The upper nose shell of a spraying drone shields the electronics from rain and sun and carries a satellite receiver 80 mm across, with three M3 threads on a 56 mm circle and its lead in the middle, an M12 button and a small whip antenna with a 6.3 mm thread. Measured from the craft's centre at ground level, it meets the lower shell at height 742 mm, whose edge is 490 mm wide up to 320 mm forward and narrows to 178 mm at 450 mm. Tabs with M4 threads stand at 242 mm to each side, 245 and 292 mm forward and 758 mm high; the tank's 300 mm wide brow, rounded in front to 350 mm forward, rises through the shell to between 820 and 842 mm, and two 21 mm antennas pass through at ±207 mm, 264 mm forward. Behind the shell the tank's front face stands 213 mm forward, 490 mm wide and up to 828 mm high. Rotor tips sweep circles of 710 mm radius centred 795.5 mm forward and to each side; 120 are needed a year.

The shell follows the lower edge exactly, since anything wider at the front corners would move toward the rotors. There the tips pass only about 20 mm away, which must be checked with the arms flexing.

A roof that rises 10 degrees to the rear sheds water and runs just below the top of the tank's brow. The opening leaves 4 mm round the brow, and the antenna holes 1 mm round each antenna, so that tank and shell may vary. Foam can seal these gaps from below. Beside the brow the shell stops 9 mm short of the tank; this slot stays open. Rain that falls straight into it runs down the tank's front, but the roof ends 8 mm above the tank's top, so wind from behind can drive rain in to the electronics. As drawn, the shell doesn't keep that out: a foam strip 30 mm deep must be glued inside its rear edge, under the roof and down each side to the tabs, and press on the tank's front.

At 120 a year, I vacuum form it over a raised tool from ASA, which keeps its colour and toughness in the sun. The sides lean by 3 degrees for release, the edges have 7 mm radii, and the wall is 2 mm. Trim lines, openings and screw holes are routed and drilled in a jig. Four side screws reach the tabs, so the whole shell lifts off upward.

CAD program (CadQuery, mm):

```python
"""Canopy."""

from math import cos, radians, sin, tan
import cadquery as cq

SIDES = (1, -1)

SHELL_WALL = 2
TANK_EDGE = 12
BROW_HALF = 150
BROW_FRONT = -312
BROW_TIP = -350
SHELL_DRAFT = 3
SHELL_EDGE = 7
BROW_GAP = 4
CREASE_Z, CANOPY_REAR, CANOPY_SLOPE, NOSE_TOP = 742, -222, 10, 798
CANOPY_PLAN = [(89, -450), (245, -320)]
CANOPY_SCREWS_Y, CANOPY_SCREW_Z = (-245, -292), 758
PUCK_Y = -398
BUTTON = (106, -362)
AERIAL = (207, -264)
AERIAL_D = 21
AERIAL_TOP = 856
WHIP = (-240, 815)


def roof(x=0.0, y=CANOPY_PLAN[0][1]):
    """The canopy's sloping top above (x, y)."""
    slope = radians(CANOPY_SLOPE)
    z = NOSE_TOP + (y - CANOPY_PLAN[0][1]) * tan(slope)
    return cq.Workplane(cq.Plane((x, y, z), (1, 0, 0), (0, -sin(slope), cos(slope))))


def flank(side, y, z):
    """The outside of the canopy's side wall."""
    lean = radians(SHELL_DRAFT)
    x = side * (CANOPY_PLAN[1][0] - (z - CREASE_Z) * tan(lean))
    return cq.Workplane(cq.Plane((x, y, z), (0, side, 0), (side * cos(lean), 0, sin(lean))))


def canopy_body(inset, past=12):
    """The canopy filled, running past its trim lines."""
    half = [*CANOPY_PLAN, (CANOPY_PLAN[1][0], CANOPY_REAR + 2 * past)]
    above = roof().workplane(offset=-inset).rect(2000, 2000).extrude(200)
    return (
        cq.Workplane("XY", origin=(0, 0, CREASE_Z - past))
        .polyline([*half, *[(-x, y) for x, y in half[::-1]]])
        .close()
        .offset2D(past * tan(radians(SHELL_DRAFT)) - inset, "intersection")
        .extrude(130, taper=SHELL_DRAFT)
        .cut(above)
        .edges("not <Z")
        .fillet(SHELL_EDGE - inset)
    )


# The brow's outline, grown by the gap around it
brow_rise = BROW_FRONT - BROW_TIP
brow_r = (BROW_HALF**2 + brow_rise**2) / (2 * brow_rise) + BROW_GAP
brow = (
    cq.Workplane("XY", origin=(0, BROW_TIP - BROW_GAP + brow_r, CREASE_Z))
    .circle(brow_r)
    .extrude(130)
    .intersect(
        cq.Workplane("XY", origin=(0, -400, CREASE_Z))
        .box(2 * (BROW_HALF + BROW_GAP), 400, 130, centered=(True, False, False))
    )
    .edges("|Z")
    .fillet(2 * TANK_EDGE + BROW_GAP)
)

trim = cq.Workplane("XY", origin=(0, -500, CREASE_Z)).box(
    600, CANOPY_REAR + 500, 900 - CREASE_Z, centered=(True, False, False)
)

canopy = canopy_body(0).cut(canopy_body(SHELL_WALL)).intersect(trim).cut(brow)

# Side screws and whip aerial
for side in SIDES:
    for y in CANOPY_SCREWS_Y:
        canopy = canopy.cut(flank(side, y, CANOPY_SCREW_Z).circle(4.5 / 2).extrude(-4))
canopy = canopy.cut(flank(1, *WHIP).circle(6.5 / 2).extrude(-4))

# Puck, button and aerials in the roof
canopy = (
    canopy
    .cut(roof(y=PUCK_Y).polarArray(28, 90, 360, 3).circle(3.4 / 2).extrude(-4))
    .cut(roof(y=PUCK_Y).circle(14 / 2).extrude(-4))
    .cut(roof(*BUTTON).circle(12.2 / 2).extrude(-4))
    .cut(
        cq.Workplane("XY", origin=(0, 0, AERIAL_TOP))
        .pushPoints([(side * AERIAL[0], AERIAL[1]) for side in SIDES])
        .circle((AERIAL_D + 2) / 2)
        .extrude(-50)
    )
)

result = canopy
```
